Closes the gear room of a tiny servo, guides its output shaft and mounts it in a model aeroplane. Datum: centre of the plan, z up from the mounting face.

- Sits on a 16 x 8 mm case, whose 0.4 mm high lips stand 0.62 mm inside that outline.
- Output shaft at x 3.9: 3.1 mm, with a 3.7 mm shoulder up to z 5.9. It must stand free above z 6.8.
- The shaft's toothed sector, 3.06 mm in radius, lies at z 3.25 to 5.8. It spans 189.5°, faces -x at neutral and must stop 75° each way under 0.029 N m.
- Gear pin at x 0: 0.7 mm, top at z 6.5, pushed sideways by up to 11 N. The gear on it ends at z 5.8.
- Wheels up to 6.5 mm across turn at x 0 and 3.9, from z 0 to 3. At x -3.83 only a pinion rises, to z 0.6.
- Four 0.8 mm thread-forming screws at x ±6.85, y ±2.85 come up to z 1.8.
- Mounting screws up to 1.6 mm, 19 mm apart.
- Dry and damp air. 200,000 a year.

The wheels need 6.5 mm of an 8 mm width, so the walls are 0.6 mm and the material is PA6, which flows that thin. Everything inside is cored from below in one straight pull.

The roof follows the gears. A large lobe covers the output sector and a small one the tall gear on the pin, while the motor end slopes down over its low pinion. The journal is 3.17 mm, so the shaft still turns when dry nylon has shrunk by 0.025 mm. A low collar makes it 0.8 mm long. The pin's seat is a 0.71 mm blind hole under a small boss, and the mould's gate sits on that boss.

A rib 20.5° wide hangs from the roof on the +x side and stops the sector at 75°. At a mean radius of 2.5 mm it takes 0.029 N m as 12 N, and it is tied into the outer wall.

The tabs are 0.8 mm thick with 1.8 mm holes. Corner posts have 0.65 mm pilots for the screws.

The model, in FreeCAD:

```python
"""Top cover. The mounting face, z 0 in the brief, lies at z = 10.1 here (UPPER_SEAM); x and y are the same."""

import math
import FreeCAD as App
import Part
from FreeCAD import Vector

LENGTH, WIDTH, CORNER_R = 16, 8, 0.5
UPPER_SEAM = 10.1
SHOULDER = 14.5
TURRET_TOP = 16.7
WALL, RIB, DRAFT, INNER_CORNER_R = 0.6, 0.5, 0.5, 0.25
EDGE_R = 0.15
TAB_EDGE_R = 0.1
BLEND_R = 0.2
SLOPE_RUN, SLOPE_DROP = 2.8, 1.9
TAB_R, TAB_T, TAB_HOLE_D, TAB_HOLE_PITCH = 3.9, 0.8, 1.8, 19
BIG_LOBE_R, SMALL_LOBE_R, WAIST_R, WEB_TOP = 4.05, 2.7, 0.4, 15.6
WEB_SETBACK = 0.03  # the web's flanks lie just inside the lobes' common tangent
COLLAR_D, COLLAR_H = 4.5, 0.2
BOSS_D, BOSS_TOP_D, BOSS_H = 2.0, 1.4, 0.4
PIP_D, PIP_TOP_D, PIP_H = 0.8, 0.6, 0.2  # on the boss, where the cover is gated
LEAD_IN = 0.15
SCREW_L = 10
SCREW_INSET, SCREW_SEAT, SCREW_PILOT_D, SCREW_TIP_ROOM = 1.15, 1.9, 0.65, 0.5
TOP_POST_R = 0.7
SCREWS = [(sx * (LENGTH / 2 - SCREW_INSET), sy * (WIDTH / 2 - SCREW_INSET)) for sx in (-1, 1) for sy in (-1, 1)]
MESH_4 = (0.3, 7, 19)  # module, pinion, wheel
FACE_A, FACE_B, FACE_C, FACE_OUT = 0.6, 0.6, 1.45, 2.55
WHEEL_GAP, END_PLAY = 0.25, 0.1  # between wheels that overlap, and along each stack of gears
GEAR_BOSS_H = 0.15


def centres(mesh):
    module, pinion, wheel = mesh
    return module * (pinion + wheel) / 2


OUTPUT_X = 3.9
PIN_X = OUTPUT_X - centres(MESH_4)
STOP_ANGLE = 75
DECK = 9.8  # the gear deck lies in a shallow well under the upper seam
CEILING = TURRET_TOP - WALL
GEAR_A_Z = DECK + GEAR_BOSS_H
GEAR_B_Z = GEAR_A_Z + FACE_A + WHEEL_GAP
GEAR_C_Z = GEAR_B_Z + FACE_B + WHEEL_GAP
OUTPUT_Z = GEAR_C_Z + FACE_C + WHEEL_GAP
GEAR_C_TOP = OUTPUT_Z + FACE_OUT
PIN_SEAT_Z = GEAR_C_TOP + END_PLAY
SHAFT_D = 3.1
JOURNAL_PLAY = 0.07  # on the diameter, so that it runs free in dry nylon too; the journal takes most of the tooth force and the horn's pull
THRUST_D, SECTOR_TEETH, STOP_H, STOP_GAP = 3.7, 10, 2, 0.15  # the wheel is a sector, whose ends meet a rib in the cover
SECTOR_ANGLE = SECTOR_TEETH * 360 / MESH_4[2]
PIN_D = 0.7
PIN_TOP = 16.6
PIN_SEAT_D, PIN_SEAT_PLAY, PIN_END_ROOM = 1.5, 0.01, 0.15  # its seat in the cover
TAPER = math.tan(math.radians(DRAFT))


def polar(r, degrees):
    return r * math.cos(math.radians(degrees)), r * math.sin(math.radians(degrees))


def arc(z, *points):
    """An arc at height z through three (x, y) points."""
    return Part.Arc(*[Vector(x, y, z) for x, y in points]).toShape()


def line(z, start, end):
    return Part.makeLine(Vector(start[0], start[1], z), Vector(end[0], end[1], z))


def rounded_rectangle(z, length, width, r, x=0.0, y=0.0):
    """A rounded rectangle at height z, centred on (x, y)."""
    corners = []
    for sx, sy, start in ((1, 1, 0), (-1, 1, 90), (-1, -1, 180), (1, -1, 270)):
        cx, cy = x + sx * (length / 2 - r), y + sy * (width / 2 - r)
        turns = [polar(r, start + a) for a in (0, 45, 90)]
        corners.append([(cx + px, cy + py) for px, py in turns])
    edges = []
    for corner, following in zip(corners, corners[1:] + corners[:1]):
        edges += [arc(z, *corner), line(z, corner[-1], following[0])]
    return Part.Wire(edges)


def drawn_in(z):
    """How far the draft has drawn a side in at height z."""
    return (z - UPPER_SEAM) * TAPER


def drafted(plan, top, inset=0.0):
    """A solid with drafted sides, from the upper seam to z = top."""
    return Part.makeLoft([plan(UPPER_SEAM, inset), plan(top, inset)], True, True)


def round_top(form, r):
    """Rounds all edges that stand clear of the upper seam."""
    return form.makeFillet(r, [e for e in form.Edges if e.BoundBox.ZMin > UPPER_SEAM + 0.1])


def outline(z, inset=0.0):
    """The case's plan at height z, set in from the outside."""
    r = max(CORNER_R - inset, INNER_CORNER_R) - drawn_in(z)
    inset += drawn_in(z)
    return rounded_rectangle(z, LENGTH - 2 * inset, WIDTH - 2 * inset, r)


def tabs(z, inset=0.0):
    """The mounting tabs' plan at height z."""
    r, x = TAB_R - inset - drawn_in(z), LENGTH / 2
    return Part.Wire([
        arc(z, (x, -r), (x + r, 0), (x, r)),
        line(z, (x, r), (-x, r)),
        arc(z, (-x, r), (-x - r, 0), (-x, -r)),
        line(z, (-x, -r), (x, -r)),
    ])


def sector(z, inner, outer, middle, angle, x=0.0):
    """Part of a ring about the axis at x."""
    turns = (middle - angle / 2, middle, middle + angle / 2)
    outside = [(x + px, py) for px, py in (polar(outer, a) for a in turns)]
    inside = [(x + px, py) for px, py in (polar(inner, a) for a in turns)]
    return Part.Face(Part.Wire([
        arc(z, *outside),
        line(z, outside[-1], inside[-1]),
        arc(z, *reversed(inside)),
        line(z, inside[0], outside[0]),
    ]))


def turned(points, x=0.0):
    """A solid of revolution about the upright axis at x, from (radius, z) points."""
    section = Part.makePolygon([Vector(x + r, 0, z) for r, z in points + points[:1]])
    return Part.Face(section).revolve(Vector(x, 0, 0), Vector(0, 0, 1), 360)


def corner_plan(z, r):
    """The case's four corners, out to radius r round each screw."""
    side = 2 * (SCREW_INSET + r)
    return [rounded_rectangle(z, side, side, r, sx * LENGTH / 2, sy * WIDTH / 2) for sx in (-1, 1) for sy in (-1, 1)]


def corner_posts(r, root, end):
    """The screws' posts, which taper from z = root to radius r at z = end."""
    feet, tips = corner_plan(root, r + abs(end - root) * TAPER), corner_plan(end, r)
    return [Part.makeLoft([tip, foot], True, True) for foot, tip in zip(feet, tips)]


def screw_holes(d, mouth, end, places):
    hole = bore(d, mouth, end, lead_in=LEAD_IN / 2)
    return [hole.translated(Vector(x, y, 0)) for x, y in places]


def bore(d, mouth, end, x=0.0, lead_in=LEAD_IN):
    """A bore from z = mouth to z = end with a lead-in at its mouth."""
    way = math.copysign(lead_in, end - mouth)
    return turned([(0, mouth), (d / 2 + lead_in, mouth), (d / 2, mouth + way), (d / 2, end), (0, end)], x)


def lobes(z, inset=0.0):
    """The turret's plan at height z: two lobes with a rounded waist."""
    inset += drawn_in(z)
    big, small, waist = BIG_LOBE_R - inset, SMALL_LOBE_R - inset, WAIST_R + inset
    apart, to_big, to_small = OUTPUT_X - PIN_X, big + waist, small + waist
    along = (apart**2 + to_small**2 - to_big**2) / (2 * apart)
    across = math.sqrt(to_small**2 - along**2)
    ax, ay = PIN_X + along * small / to_small, across * small / to_small
    bx, by = OUTPUT_X + (along - apart) * big / to_big, across * big / to_big
    # Middle of the waist's arc
    cx, cy = PIN_X + along, across
    dx, dy = (ax + bx) / 2 - cx, (ay + by) / 2 - cy
    reach = waist / math.hypot(dx, dy)
    mx, my = cx + dx * reach, cy + dy * reach
    return Part.Wire([
        arc(z, (ax, ay), (PIN_X - small, 0), (ax, -ay)),
        arc(z, (ax, -ay), (mx, -my), (bx, -by)),
        arc(z, (bx, -by), (OUTPUT_X + big, 0), (bx, by)),
        arc(z, (bx, by), (mx, my), (ax, ay)),
    ])


def web_plan(z, inset=0.0):
    """The web's plan at height z: two arcs and their common tangents."""
    inset += drawn_in(z)
    big, small = BIG_LOBE_R - inset - WEB_SETBACK, SMALL_LOBE_R - inset - WEB_SETBACK
    tangent = math.degrees(math.acos((small - big) / (OUTPUT_X - PIN_X)))
    (ax, ay), (bx, by) = polar(small, tangent), polar(big, tangent)
    return Part.Wire([
        arc(z, (PIN_X + ax, ay), (PIN_X - small, 0), (PIN_X + ax, -ay)),
        line(z, (PIN_X + ax, -ay), (OUTPUT_X + bx, -by)),
        arc(z, (OUTPUT_X + bx, -by), (OUTPUT_X + big, 0), (OUTPUT_X + bx, by)),
        line(z, (OUTPUT_X + bx, by), (PIN_X + ax, ay)),
    ])


def web(inset):
    """It fills the turret's waist, and carries the blend that runs round the turret's foot."""
    shoulder = SHOULDER - inset
    form = round_top(drafted(web_plan, WEB_TOP - inset, inset), TAB_EDGE_R)
    block = Part.makeBox(LENGTH, 2 * WIDTH, shoulder - UPPER_SEAM, Vector(OUTPUT_X - LENGTH / 2, -WIDTH, UPPER_SEAM))
    form = form.fuse(block).removeSplitter()
    # The web's foot on the shoulder, without the block's own long edges
    foot = [
        e for e in form.Edges
        if abs(e.BoundBox.ZMin - shoulder) < 0.01 and abs(e.BoundBox.ZMax - shoulder) < 0.01
        and max(e.BoundBox.XLength, e.BoundBox.YLength) < LENGTH - 1
    ]
    form = form.makeFillet(BLEND_R, foot)
    return form.common(Part.Face(outline(UPPER_SEAM, inset + BLEND_R)).extrude(Vector(0, 0, TURRET_TOP)))


def gear_housing(inset):
    """The top cover's outer form, or with a wall's inset the room in it."""
    slope = math.degrees(math.atan2(SLOPE_DROP, SLOPE_RUN))
    form = drafted(outline, SHOULDER - inset, inset)
    above = Part.makeBox(2 * LENGTH, 2 * WIDTH, LENGTH, Vector(-LENGTH, -WIDTH, -inset))
    above.Placement = App.Placement(Vector(-LENGTH / 2, 0, SHOULDER - SLOPE_DROP), App.Rotation(Vector(0, 1, 0), -slope))
    form = round_top(form.cut(above), EDGE_R)
    # Turret; the side faces cut its large lobe flush
    turret = round_top(drafted(lobes, TURRET_TOP - inset, inset), EDGE_R)
    low, high = UPPER_SEAM - 1, TURRET_TOP + 1
    low_y, high_y = (WIDTH / 2 - inset - drawn_in(z) for z in (low, high))
    sides = [(-low_y, low), (low_y, low), (high_y, high), (-high_y, high), (-low_y, low)]
    between = Part.Face(Part.makePolygon([Vector(-LENGTH, y, z) for y, z in sides])).extrude(Vector(2 * LENGTH, 0, 0))
    # One half of the turret, and its mirror image
    front = Part.makeBox(2 * LENGTH, WIDTH, LENGTH, Vector(-LENGTH, -WIDTH, low))
    half = turret.common(between).common(front)
    turret = half.fuse(half.mirror(Vector(0, 0, 0), Vector(0, 1, 0))).removeSplitter()
    form = form.fuse(turret).removeSplitter()
    return form.fuse(web(inset)).removeSplitter()


def top_cover_bores():
    """Journal of the output shaft, seat of the gear pin, and the screws' pilot holes"""
    return [
        bore(SHAFT_D + JOURNAL_PLAY, CEILING, TURRET_TOP + COLLAR_H, OUTPUT_X, LEAD_IN / 2),
        bore(PIN_D + PIN_SEAT_PLAY, PIN_SEAT_Z, PIN_TOP + PIN_END_ROOM, PIN_X, LEAD_IN / 2),
        *screw_holes(SCREW_PILOT_D, UPPER_SEAM, SCREW_SEAT + SCREW_L + SCREW_TIP_ROOM, [(x, y) for x, y in SCREWS if x < 0]),
        *screw_holes(SCREW_PILOT_D, UPPER_SEAM, SHOULDER - WALL, [(x, y) for x, y in SCREWS if x > 0]),
    ]


def blended_boss(x, d, top_d, h):
    """A low cone on the turret, rounded at its rim and blended into the roof."""

    def at(r, z):
        return Vector(x + r, 0, TURRET_TOP + z)

    slope = math.atan2(h, (d - top_d) / 2)
    setback = BLEND_R * math.tan(slope / 2)
    foot = [
        at(d / 2 + setback - BLEND_R * math.sin(a), BLEND_R - BLEND_R * math.cos(a))
        for a in (0, slope / 2, slope)
    ]
    rim = [
        at(top_d / 2 - setback + BLEND_R * math.sin(a), h - BLEND_R + BLEND_R * math.cos(a))
        for a in (slope, slope / 2, 0)
    ]
    rest = Part.makePolygon([rim[-1], at(0, h), at(0, -RIB), at(d / 2 + EDGE_R, -RIB), at(d / 2 + EDGE_R, 0), foot[0]])
    section = Part.Wire(rest.Edges + [Part.Arc(*foot).toShape(), Part.makeLine(foot[-1], rim[0]), Part.Arc(*rim).toShape()])
    return Part.Face(section).revolve(Vector(x, 0, 0), Vector(0, 0, 1), 360)


# Mounting tabs
cover = round_top(drafted(tabs, UPPER_SEAM + TAB_T), TAB_EDGE_R)
for side in (-1, 1):
    cover = cover.cut(Part.makeCylinder(TAB_HOLE_D / 2, TAB_T, Vector(side * TAB_HOLE_PITCH / 2, 0, UPPER_SEAM)))
cover = cover.fuse(gear_housing(0)).removeSplitter()

# Collar round the shaft, and boss over the gear pin with its pip
cover = cover.fuse(blended_boss(OUTPUT_X, COLLAR_D, COLLAR_D - 2 * COLLAR_H, COLLAR_H)).removeSplitter()
cover = cover.fuse(blended_boss(PIN_X, BOSS_D, BOSS_TOP_D, BOSS_H)).removeSplitter()
pip = Part.makeCone(PIP_D / 2, PIP_TOP_D / 2, PIP_H, Vector(PIN_X, 0, TURRET_TOP + BOSS_H))
cover = cover.fuse(pip).removeSplitter()

# Gear room, which leaves the screws' posts standing
room = gear_housing(WALL)
for post in corner_posts(TOP_POST_R, TURRET_TOP, UPPER_SEAM):
    room = room.cut(post)
cover = cover.cut(room)

# Rib that stops the output gear both ways
stop = sector(CEILING - STOP_H, THRUST_D / 2 + STOP_GAP, BIG_LOBE_R - WALL / 2, 0, 360 - SECTOR_ANGLE - 2 * STOP_ANGLE, OUTPUT_X)
cover = cover.fuse(stop.extrude(Vector(0, 0, STOP_H))).removeSplitter()

# Thrust face of gear C, round the pin's seat
thrust = Part.makeCylinder(PIN_SEAT_D / 2, CEILING - PIN_SEAT_Z, Vector(PIN_X, 0, PIN_SEAT_Z))
cover = cover.fuse(thrust).removeSplitter()
for hole in top_cover_bores():
    cover = cover.cut(hole)

result = cover.removeSplitter()
Part.show(result)
```
